A cuvette well on a bench reader needs a hinged lid that keeps room light from a sensitive detector. Gloved users open it by hand. Datum: the lid's front left corner on its seat, which slopes 20°; x right, v up the slope, h outward, in mm.

- Room: x -0.5 to 91, v -0.9 to 112. The surface around stands at h 2.8.
- Hinge: axis at v 106.5, h 7.3. Fixed knuckles at x 1.5 to 16.5 and 74.5 to 89.5 hold 2.5 mm pins, which reach in to x 31.5 and 59.5. Stops behind the axis end the swing at 130°.
- Well: inside x 8 to 82, v 8 to 92, rim at h -0.4.
- A reed switch at (90.5, 21.5), h -3.5, must sense a 6 x 3 mm magnet in the shut lid.
- The panel to the left is crowned: h 2.8 at front and back, 9.8 midway. From x -173.5 to its edge at the lid, the crown is cut off flat at h 6.5 for a keypad.

We build 1,000 a year.

Light could creep in under the lid's edge. A ring of 69.5 x 65 mm, 1.3 mm thick, hangs from the underside and dips 5.8 mm below the well's rim, which blocks the straight path.

The outside takes up the panel's crown again over a 2.5 mm skin; midway it stands 3.3 mm above the flat beside it. At the front a lip 30.5 mm wide rises above the crown. A notch in its front face, 24.5 mm wide and at most 1 mm deep, ends about 4 mm above the surface around and gives a fingernail an edge to lift. The face leans back, so that this edge is only 0.4 mm deep. Whether a gloved finger catches there must be tested.

Two 15 mm knuckles sit beside the fixed ones with 0.3 mm between them. Their 2.7 mm holes turn freely on the 2.5 mm pins. Near the hinge the underside is cut back 1.8 mm, so that the tail clears the seat as it swings. A 3.6 mm cross rib in front of the hinge stiffens the lid against the stops.

The magnet has a flat boss at (84, 17.5), close to the switch.

I mould it in ABS V0, with ring, ribs and lip in one piece; the pin holes are drilled in a jig.

CAD program (CadQuery, mm):

```python
"""Lid. The brief's datum lies at x 311.5, y 12.5, z -2.8 here; y is its v and z its h."""

import math
import cadquery as cq

DRAFT = 2
MAGNET = (6, 3)
SLOPE = 20
BROW_Z = 170.5
SEAT = 2.8
CONSOLE = cq.Location((0, (BROW_Z - SEAT) * math.tan(math.radians(DRAFT)), BROW_Z), (1, 0, 0), SLOPE)
SKIN, CROWN, CROWN_V = 2.5, 7, (12.5, 124)
LID_X = (311.5, 402)
HINGE_V = 119
HINGE_H = 4.5
KNUCKLE_R = 4.5
PIN_FREE = 2.7
LID_KNUCKLES = [(328.3, 343.3), (370.7, 385.7)]
HINGE = (CONSOLE * cq.Location((0, HINGE_V, HINGE_H))).toTuple()[0]
LIFT_X = (341.5, 372)
LID_MAGNET = (395.5, 30, 0.5)


def mid(span):
    return sum(span) / 2


def grown(span, by):
    return span[0] - by, span[1] + by


def about(centre, size):
    return centre - size / 2, centre + size / 2


def brick(x, y, z, r=0, draft=0):
    """A block drawn from z[0] to z[1]; r rounds its corners, draft narrows it on the way."""
    plane = cq.Plane((mid(x), mid(y), z[0]), (1, 0, 0), (0, 0, z[1] - z[0]))
    outline = cq.Workplane(plane).rect(x[1] - x[0] - 2 * r, y[1] - y[0] - 2 * r)
    if r:
        outline = outline.offset2D(r)
    return outline.extrude(abs(z[1] - z[0]), taper=draft)


def knuckle(x, y, z):
    return (
        brick(x, about(y, 2 * KNUCKLE_R), z, draft=0.6)
        .faces(">Z")
        .edges("|X")
        .fillet(KNUCKLE_R - 0.4)
    )


def crowned(x, inset=0):
    """A cap with the panel's crown on it."""
    half = (CROWN_V[1] - CROWN_V[0]) / 2
    radius = (half**2 + CROWN**2) / (2 * CROWN)
    drum = (
        cq.Workplane("YZ", origin=(x[0] - 1, mid(CROWN_V), CROWN - radius))
        .circle(radius - inset)
        .extrude(x[1] - x[0] + 2)
    )
    return brick(grown(x, -inset), grown(CROWN_V, -inset), (-SEAT - inset, CROWN + 1), draft=1).intersect(drum)


def lid_room():
    """What the core forms under the lid."""
    room = (
        crowned(LID_X, SKIN)
        .faces("%CYLINDER")
        .edges()
        .fillet(SKIN / 2)
        .union(brick(grown(LID_X, 2), (HINGE_V - 2, 130), (-SEAT, -1)))  # the tail clears the ledge as it swings
        .union(finger_lift(2.2))
        .union(brick(grown(LIFT_X, -3), (CROWN_V[0] - 2, CROWN_V[0] + 0.5), (-SEAT, 4.2), draft=1))  # hold for a finger nail
    )
    for x in LID_KNUCKLES:
        room = room.union(brick(grown(x, -3.2), about(HINGE_V, 4.6), (-SEAT, HINGE_H + 2), 1, 1))
    return room


def finger_lift(inset=0):
    front = CROWN_V[0] - 0.5
    side = (
        cq.Workplane("YZ", origin=(LIFT_X[0] - 1, 0, 0))
        .polyline([(front - inset, -SEAT), (front - inset, 6.5 - inset), (36, 4.4 - inset), (36, -SEAT)])
        .close()
        .extrude(LIFT_X[1] - LIFT_X[0] + 2)
    )
    return side.intersect(brick(grown(LIFT_X, -inset), (front + inset, 60), (-SEAT, 9), draft=4))


def lid_notches():
    """Room for the fixed knuckles, which stand upright, not square to the slope."""
    return [
        cq.Workplane(obj=brick(x, (HINGE[1] - KNUCKLE_R - 0.4, 140), (190, 230)).val().moved(CONSOLE.inverse))
        for x in ((LID_X[0] - 25, LID_KNUCKLES[0][0]), (LID_KNUCKLES[1][1], LID_X[1] + 25))
    ]


drilled = True

baffle_x, baffle_v = (322, 391.5), (33, 98)
lid = crowned(LID_X).union(finger_lift())
for notch in lid_notches():
    lid = lid.cut(notch)
lid = lid.cut(brick(LID_X, (HINGE_V + KNUCKLE_R, 130), (-SEAT, 3)))
for x in LID_KNUCKLES:
    lid = lid.union(knuckle(x, HINGE_V, (-1, HINGE_H + KNUCKLE_R)))
lid = lid.cut(lid_room())

baffle = brick(baffle_x, baffle_v, (CROWN, -9), 6, 0.6).cut(
    brick(grown(baffle_x, -1.3), grown(baffle_v, -1.3), (-9, CROWN), 4.7, 0.6)
)
ribs = [
    brick(about(x, 2.6), (baffle_v[1] - 0.6, HINGE_V - 2.5), (CROWN, -SEAT + 0.3), draft=0.6)
    for k in LID_KNUCKLES
    for x in grown(k, -1.4)
]
ribs.append(brick(grown(LID_X, -1), about(HINGE_V - 9.7, 3.6), (CROWN, -SEAT + 0.3), draft=0.6))  # takes the push of the stops
seat_h = 3 - LID_MAGNET[2]
seat = cq.Solid.makeCone(
    MAGNET[0] / 2,
    MAGNET[0] / 2 - seat_h * math.tan(math.radians(1)),
    seat_h,
    cq.Vector(LID_MAGNET[0], LID_MAGNET[1], 3),
    cq.Vector(0, 0, -1),
)
ribs.append(cq.Workplane(obj=seat))  # flat seat

outside = brick(LID_X, CROWN_V, (-SEAT, 9)).cut(crowned(LID_X, 1))
for rib in [baffle, *ribs]:
    lid = lid.union(rib.cut(outside))

if drilled:
    for x in LID_KNUCKLES:
        pin = cq.Workplane("YZ", origin=(x[0], HINGE_V, HINGE_H)).circle(PIN_FREE / 2).extrude(x[1] - x[0])
        lid = lid.cut(pin)

result = lid
```
